In a robot's two largest joints, this part passes the drive's torque to the next link and lets strain gauges measure it. On one side is a reducer with a Ø80 mm centring bore and twelve M10 threads on a Ø108 circle. On the other, 20 mm away, the link has a pilot bored to Ø182.12, a Ø8 dowel on the 165 mm circle, and twelve M10 screws on that circle that need threads here. A Ø50 cable tube is to be bonded in the middle. Torque peaks at 1,530 N m, and the joint is also tilted by up to about 1,100 N m, which should disturb the reading little. Two a robot make 800 a year.

The reading needs a place that strains clearly under torque and hardly under tilt. Six spokes between hub and rim, 7.2 mm wide at the waist but 18 mm deep along the axis, provide it in the middle of their faces toward the link.

At peak each spoke carries 1,530 / 0.06875 / 6 = 3,710 N. The highest shear stress is 1.5 × 3,710 / 130 = 43 MPa, or about 540 microstrain, enough for shear gauges. Tilt loads the spokes more: up to 2 × 1,100 / 0.06875 / 6 = 5,330 N along the axis, or 1.5 × 5,330 / 130 = 62 MPa. That shear is highest at half depth and fades to nothing at the faces toward the link, so the gauges belong there and not on the spokes' flanks. Both loads together give √(43² + 62²) = 75 MPa, and 42CrMo4 stays far inside its elastic range at that.

The disc is turned first, so its spigot, bore and Ø182 rim share one axis. Then six curved slots are milled, whose round ends shape the spokes, and the holes are drilled. Hub and rim each stand 1 mm proud on their own side. The spokes therefore touch neither neighbour, and the gauges lie in a recess. A lip in the Ø50 bore stops the cable tube.

CAD program (build123d, mm):

```python
"""Torque sensor 50."""

import math
from dataclasses import dataclass
from functools import cache
from build123d import *

LEAD_IN = 0.5
SLIP = 0.04
CLEAR = {3: 3.4, 4: 4.5, 5: 5.5, 6: 6.6, 8: 9, 10: 11, 12: 13.5}
HEAD = {3: 5.5, 4: 7, 5: 8.5, 6: 10, 8: 13, 10: 16, 12: 18}
LENGTHS = (6, 8, 10, 12, 16, 20, 25, 30, 35, 40, 45, 50, 55, 60, 65, 70, 80, 90, 100)
STANDOFF, BOARD_THICK, READ_HEAD, RING_GAP = 12, 1.6, (5, 7, 2), 0.4
OUTPUT_RING = 5
RING_PLAY = 1
WAVE_HIGH = 2
SNAP_EDGE = 1.5
BRAKE_SPIGOT = 1.5
SPOKES = 6


def standard(length):
    """The longest stock screw that is no longer."""
    return max(n for n in LENGTHS if n <= length)


@dataclass(frozen=True)
class Drive:
    """One size of joint cartridge. z = 0 is the reducer's seat, +z the output"""
    size: int
    ratio: int
    od: float  # reducer: flange, its thickness, screw circle and screw
    flange: float
    pcd: float
    screw: int
    body: float  # body, its depth below the seat, output face above it, free bore
    depth: float
    out_z: float
    bore: float
    out_d: float  # output face, its screw circle, screws
    out_pcd: float
    out_screw: int
    count: int
    in_d: float  # input end, its length, screw circle and screw
    stub: float
    in_pcd: float
    in_screw: int
    stator: float  # motor: outside, stack, end windings, rim, air gap diameter, rotor bore
    stack: float
    turns: float
    rim: float
    gap_d: float
    rotor: float
    bearing: tuple  # bore, outside, width
    shaft_bore: float
    tube_bearing: tuple  # between rotor shaft and cable tube
    tie_pcd: float
    tie_screw: int
    brake: float  # its length
    lead: tuple  # the motor lead's hole and its radius
    plug: tuple
    sensor: tuple  # hub, inside of the rim, outside, thickness
    spoke: float
    link_pcd: float
    link_screw: int
    link_flange: float
    dowel: int
    tube: tuple  # diameter, wall
    seal: tuple  # bore, outside, width, height above the seat
    seat_ring: float  # thickness of the casting behind the seat
    brake_watts: int
    torques: tuple  # N m: motor lasting, motor peak, brake, joint lasting, joint peak
    grams: tuple  # reducer housing, output, input; stator, rotor; brake
    wave: tuple  # spring behind the rotor's bearing: thickness, waves, newtons
    snap: tuple  # ring behind the tube's bearing: thickness, its groove's width
    coil: tuple  # radius and least turns of the slack that keeps a cable under 360 degrees of twist a metre

    in_z = property(lambda d: -d.depth - d.stub)
    stack_z = property(lambda d: d.in_z - 3)
    wall_z = property(lambda d: d.stack_z - d.stack - math.ceil(d.turns + 3))
    bearing_z = property(lambda d: d.wall_z - d.bearing[2])
    case_z = property(lambda d: d.bearing_z - WAVE_HIGH - BRAKE_SPIGOT)
    wave_bore = property(lambda d: d.bearing[1] - 0.4 - 0.4 * (d.bearing[1] - d.bearing[0]))
    case_d = property(lambda d: d.body - 0.5)
    brake_z = property(lambda d: d.case_z - d.brake)
    board_z = property(lambda d: d.brake_z - STANDOFF)
    track_z = property(lambda d: d.board_z + READ_HEAD[2] + RING_GAP)
    shaft_z = property(lambda d: d.track_z + RING_PLAY)
    snap_d = property(lambda d: d.tube_bearing[1] + 0.8 * d.snap[0])
    tube_bearing_z = property(lambda d: d.shaft_z + SNAP_EDGE + d.snap[1])
    ring_z = property(lambda d: d.board_z - BOARD_THICK - READ_HEAD[2] - RING_GAP)
    tube_z = property(lambda d: d.ring_z - OUTPUT_RING - RING_PLAY)
    top = property(lambda d: d.out_z + d.sensor[3])
    web = property(lambda d: d.in_screw + 1)
    flat = property(lambda d: d.bearing[0] / 2 - 1)
    slot = property(lambda d: (d.sensor[1] - d.sensor[0]) / 2)
    tube_bore = property(lambda d: d.tube[0] - 2 * d.tube[1])
    ring_bore = property(lambda d: d.tube_bearing[0] - 1.5)
    gauge_angle = property(lambda d: 360 / d.count * (d.count // 4))  # the gauges' lead runs between two screw heads
    gauge_r = property(lambda d: d.tube_bore / 2 - 2.5)
    socket_d = property(lambda d: d.od + 2)
    link_bore = property(lambda d: d.sensor[1] - 4)
    link_face = property(lambda d: d.link_pcd + HEAD[d.link_screw] + 3)
    flange_screw = property(lambda d: min(n for n in LENGTHS if n >= d.flange + 1.75 * d.screw))
    flange_thread = property(lambda d: d.flange_screw - d.flange + 2)
    tie_length = property(lambda d: standard(-d.brake_z - d.depth + 2.6 * d.tie_screw))
    head_r = property(lambda d: (d.bearing[0] / 2 + 1.5, d.ring_bore / 2 + 5))
    board_d = property(lambda d: d.body - 2)
    board_bore = property(lambda d: d.tube_bearing[0] + 2)
    board_pcd = property(lambda d: d.board_d - 9)
    board_notch = property(lambda d: (d.lead[1] - d.plug[0] / 2 - 1, d.plug[1] + 8))
    plug_r = property(lambda d: d.board_d / 2 - 9.5)


D50 = Drive(50, 160, 214, 18, 198, 8, 178, 48, 36, 60, 150, 108, 10, 12, 80, 9, 70, 4, 150, 25, 7.5, 3, 116, 98, (90, 115, 13), 78, (50, 80, 10), 164, 5, 22.5, (8, 65), (14, 16, 38),
            (128, 147, 182, 20), 7, 165, 10, 16, 8, (50.8, 2.8), (214, 222, 7, 3), 26, 16, (9, 25, 10, 1080, 1530), (10200, 3100, 1200, 1590, 600, 2700),
            (0.6, 6, 160), (2, 2.15), (45, 1))
CUT = Mode.SUBTRACT


def circle(pcd, count, first=None):
    """Points on a bolt circle, half a step off the x axis unless told otherwise."""
    first = 180 / count if first is None else first
    return [(pcd / 2 * math.cos(a), pcd / 2 * math.sin(a)) for a in (math.radians(first + 360 * k / count) for k in range(count))]


def turned(*outline):
    """A solid of revolution from (diameter, z) corners."""
    with BuildPart() as part:
        with BuildSketch(Plane.XZ):
            with BuildLine():
                Polyline(*[(d / 2, z) for d, z in outline], close=True)
            make_face()
        revolve(axis=Axis.Z)
    return part.part


def ring(bore, d, low, high):
    return turned((bore, low), (d, low), (d, high), (bore, high))


def rods(points, d, low, high):
    """Drilled holes, or bosses, along z."""
    return [Pos(x, y, 0) * rod for rod in [ring(0, d, low, high)] for x, y in points]


def sensor_outline(d):
    """Outside from the spigot up, the top's relief, and the bore from below."""
    hub, rim, od, _ = d.sensor
    spigot, bore, lip = d.in_d - SLIP, d.tube_bearing[0] + 0.02, d.tube_bore
    outside = [(spigot - 1, d.out_z - 2.5), (spigot, d.out_z - 2), (spigot, d.out_z), (hub, d.out_z), (hub, d.out_z + 1), (od - 1, d.out_z + 1), (od, d.out_z + 1.5), (od, d.top - LEAD_IN), (od - 1, d.top)]
    relief = [(rim, d.top), (rim, d.top - 1), (lip + 2, d.top - 1), (lip, d.top - 2)]
    return outside, relief, [(bore + 1, d.out_z - 2.5), (bore, d.out_z - 2), (bore, d.top - 3), (lip, d.top - 3)]


def sensor_slots(d):
    """Middle radius, first angle and sweep of each window between the spokes."""
    r = (d.sensor[0] + d.sensor[1]) / 4
    half = math.degrees((d.spoke + d.slot) / 2 / r)
    return [(r, 360 * k / SPOKES + half, 360 / SPOKES - 2 * half) for k in range(SPOKES)]


@cache
def make_torque_sensor(d):
    """A hub on the reducer and a rim on the next link, tied by slender spokes that shear gauges read."""
    outside, relief, bore = sensor_outline(d)
    with BuildPart() as sensor:
        add(turned(*outside, *relief, *bore[::-1]))
        with BuildSketch(Plane.XY.offset(d.out_z - 1)):
            for r, first, sweep in sensor_slots(d):
                SlotArc(Edge.make_circle(r, start_angle=first, end_angle=first + sweep), d.slot - 0.2)
        extrude(amount=d.sensor[3] + 2, dir=(0, 0, 1), mode=CUT)
        add(rods(circle(d.out_pcd, d.count), CLEAR[d.out_screw], d.out_z, d.top), mode=CUT)
        add(rods(circle(d.link_pcd, d.count), d.link_screw, d.out_z, d.top) + rods([(d.link_pcd / 2, 0)], d.dowel - 0.02, d.out_z, d.top), mode=CUT)
    return sensor.part


result = make_torque_sensor(D50)
```
